- Backbone of a 63 kg slide-in inverter stage; it also ducts cooling air upwards.
- Datum: front face y 0, rear positive; mid-width x 0; foot z 0. Outer sides at x ±245. Side places are (y,z), front places (x,z).
- M5 screws through both sides: runners (16,17)(31,17)(179,17)(194,17); can tray (41,92)(41,290); bus brackets (127,92)(127,308); sink carrier (163,520)(163,630)(163,757); cover (196,60)(196,385)(196,710).
- Tray (13 kg) and carrier (19 kg) enter from the rear. Their corner slots can seat at (37,130)(37,255) and (160,560)(160,690).
- Right-side M5 threads: (14,565)(31,565)(14,606)(31,606)(15,670)(15,755)(70,385). Left: M5 (15,735)(15,755), M4 (17,325)(17,484).
- Front: plate screws (±122,356)(±122,559)(±225,559); support threads (-169,580.5)(-133,625.5)(-29,580.5)(7,625.5); M4 panel (-150,640)(123,640), whose bead stands 3 inwards from y 0 (x -154 to 200, z 598-611); spare M5 threads (-84,575)(38,575)(160,575)(84,631)(206,631).
- Front access to can nuts (x ±150, z 75-265) and sink fins (x ±205, z 665-715). The fuse bars stand in front of the face, on two supports screwed to it and on posts from a plate behind it (opening z 365-552).
- Live links pass the left front corner, z 377-482.
- Right side only: harness exit (172,420), groove 26; M8 earth (110,350).
- Crane hooks (95,750).
- 1,500 a year.

Everything screws to three walls and the big groups enter from the rear, so I fold one sheet to a U and leave the rear, top and bottom open. Galvanised steel 1.9 thick is enough: a hook takes 63 x 9.81 / 2 = 309 N, and the 10 mm of sheet above its 20 mm hole sees 309 / (2 x 10 x 1.9) = 8 MPa in shear.

A turret punch makes the windows, holes and forms before the two folds. Bare sheet would give an M5 screw little more than two turns, so its threads are in drawn collars 1.4 high. Four tongues, 8 wide, are lanced inwards from each side; they take the weight of the tray and carrier until their screws are in, but don't keep them upright. The tray's centre of mass lies about 44 behind its tongues and the carrier's about 39 ahead of its own, so with the housing standing, each must be held against tipping until it is screwed on both sides.

The face has a 410 x 303 window for the can nuts and a 460 x 187 one for the fuse bars' posts. The latter runs on round the left corner, from z 365 to 493, to give the links air. The harness slot is open to the rear, so a finished harness can be laid in.

The part in CadQuery (millimetres):

```python
"""Housing."""

import cadquery as cq

T = 1.9
CLEAR = {4: 4.5, 4.8: 5.5, 5: 5.5, 5.5: 6, 6: 6.6, 10: 11}     # screw: its clearance hole
CLINCH = {4: (5.4, 7.9, 2, 0.9), 5: (6.4, 8.7, 2, 0.9), 6: (8.7, 11, 4, 0.9),   # PEM type S: hole, body, height, shank length
          8: (10.5, 12.7, 5.5, 1.4), 10: (14, 17.4, 7.5, 2.2), 12: (17, 20.6, 8.5, 3)}   # M10 keeps 13.5 from an edge, M12 16
COLLAR_H = 1.4
HALF, HEIGHT = 245, 770
DEPTH = 210
INNER = HALF - T
WINDOW = ((-230, 230), (365, 552))
CAN_WINDOW, BEAD_WINDOW, FIN_WINDOW = ((-205, 205), (22, 325)), ((-162, 208), (594, 615)), ((-205, 205), (665, 715))
LINK_NOTCH_TOP = 493
OUTLET_AT, OUTLET_W, OUTLET_CLAMP = (172, 420), 26, (70, 385)  # the harness is laid into a slot from the rear
CRANE_AT, CRANE_D = (95, 750), 20                # a hook hole in each side, over the centre of mass
REST_W = 8
REST_L = 6
EARTH_AT = (110, 350)                            # M8 for the cabinet's protective conductor
PLATE_SCREWS = [(x, 559) for x in (-225, -122, 122, 225)] + [(x, 356) for x in (-122, 122)]
TOP_SCREWS = {1: [(15, 670), (15, 755)], -1: [(15, 735), (15, 755)]}
CROSS_SCREWS = [(-150, 640), (123, 640)]
SPARE_HOLES = [(-84, 575), (38, 575), (160, 575), (84, 631), (206, 631)]
RAIL_SCREW_Z = 17
RAIL_SCREWS = [(y, RAIL_SCREW_Z) for y in (16, 31)]
REAR_RAIL_SCREWS = [(DEPTH - y, z) for y, z in RAIL_SCREWS]
LUG_SCREWS, ANGLE_SCREWS = [(14, 606), (31, 606)], [(14, 565), (31, 565)]
GRIP_SCREW_Z = 92
COVER_SCREWS = [(196, z) for z in (60, 385, 710)]
SHORT = 25
SUPPORTS = [(-151, 603), (-11, 603)]
SUPPORT_HOLE = (18, 22.5)
SUPPORT_BOSSES = [(-s * SUPPORT_HOLE[0], s * SUPPORT_HOLE[1]) for s in (1, -1)]
FLOOR_SCREWS = [(x - dx, z + dz) for x, z in SUPPORTS for dx, dz in SUPPORT_BOSSES]
STRIP_SCREWS = [(17, 325), (17, 484)]
TRAY_Y = 28
TRAY_SCREWS, TRAY_RESTS = [(TRAY_Y + 13, z) for z in (GRIP_SCREW_Z, 290)], [(TRAY_Y + 9, z) for z in (130, 255)]
CAN_L = 130
CAN_POST = 6
CAN_SEAT_H = 2
CAN_Y = TRAY_Y + CAN_SEAT_H
BUS_Y = CAN_Y + CAN_L + CAN_POST                 # the plane of all terminals
LEDGE_Y = BUS_Y - SHORT
LEDGE_Z = 200
LEDGE_SCREWS = [(LEDGE_Y - 14, z) for z in (GRIP_SCREW_Z, 2 * LEDGE_Z - GRIP_SCREW_Z)]
MODULE_H = 17
SINK_Y = BUS_Y - MODULE_H
CARRIER_SCREWS, CARRIER_RESTS = [(SINK_Y + 14, z) for z in (520, 630, 757)], [(SINK_Y + 11, z) for z in (560, 690)]
SIDE_HOLES = RAIL_SCREWS + REAR_RAIL_SCREWS + TRAY_SCREWS + LEDGE_SCREWS + CARRIER_SCREWS + COVER_SCREWS

# the inner faces of the three walls
FRONT = cq.Workplane("XZ", origin=(0, T, 0))
LEFT = cq.Workplane("YZ", origin=(-INNER, 0, 0))
RIGHT = cq.Workplane("YZ", origin=(INNER, 0, 0))


def block(x, y, z):
    size = [abs(b - a) for a, b in (x, y, z)]
    return cq.Workplane("XY", origin=(min(x), min(y), min(z))).box(*size, centered=False)


def pierce(body, wall, points, d):
    return body.cut(wall.workplane(offset=-4).pushPoints(points).circle(d / 2).extrude(8))


def collars(body, wall, points, d, height):
    """Drawn and tapped collars."""
    body = body.union(wall.pushPoints(points).circle((d + T) / 2).extrude(height))
    return pierce(body, wall, points, d)


# a sheet with upright bends
housing = block((-HALF, HALF), (0, DEPTH), (T, HEIGHT)).edges("|Z and <Y").fillet(2 * T)
housing = housing.cut(block((-INNER, INNER), (T, DEPTH + 10), (0, HEIGHT + T)).edges("|Z and <Y").fillet(T))

for x, z in (WINDOW, CAN_WINDOW, BEAD_WINDOW, FIN_WINDOW):
    housing = housing.cut(block(x, (0, T), z))
housing = housing.cut(block((-HALF, WINDOW[0][0]), (0, 8), (WINDOW[1][0], LINK_NOTCH_TOP)))

housing = pierce(housing, FRONT, PLATE_SCREWS, CLEAR[5])
housing = pierce(housing, FRONT, CROSS_SCREWS, CLINCH[4][0])
housing = pierce(housing, FRONT, [(203, 559)], 3)
for wall in (LEFT, RIGHT):
    housing = pierce(housing, wall, SIDE_HOLES, CLEAR[5])
    housing = pierce(housing, wall, [CRANE_AT], CRANE_D)
housing = housing.cut(block((INNER, HALF), (OUTLET_AT[0] - OUTLET_W / 2, DEPTH),
                            (OUTLET_AT[1] - OUTLET_W / 2, OUTLET_AT[1] + OUTLET_W / 2)))

side = HALF - T / 2
for s in (1, -1):
    for y, z in TRAY_RESTS + CARRIER_RESTS:            # each is given by its upper rear edge
        housing = housing.cut(block((s * INNER, s * HALF), (y - REST_W, y), (z - T, z - T / 2 - REST_L)))
        housing = housing.union(block((s * INNER, s * (side - REST_L)), (y - REST_W, y), (z - T, z)))

housing = pierce(housing, RIGHT, [EARTH_AT], CLINCH[8][0])
housing = collars(housing, FRONT, FLOOR_SCREWS + SPARE_HOLES, 5, -COLLAR_H)
housing = collars(housing, LEFT, TOP_SCREWS[-1], 5, COLLAR_H)
housing = collars(housing, RIGHT, TOP_SCREWS[1] + LUG_SCREWS + ANGLE_SCREWS + [OUTLET_CLAMP], 5, -COLLAR_H)
housing = collars(housing, LEFT, STRIP_SCREWS, 4, COLLAR_H)

result = housing
```
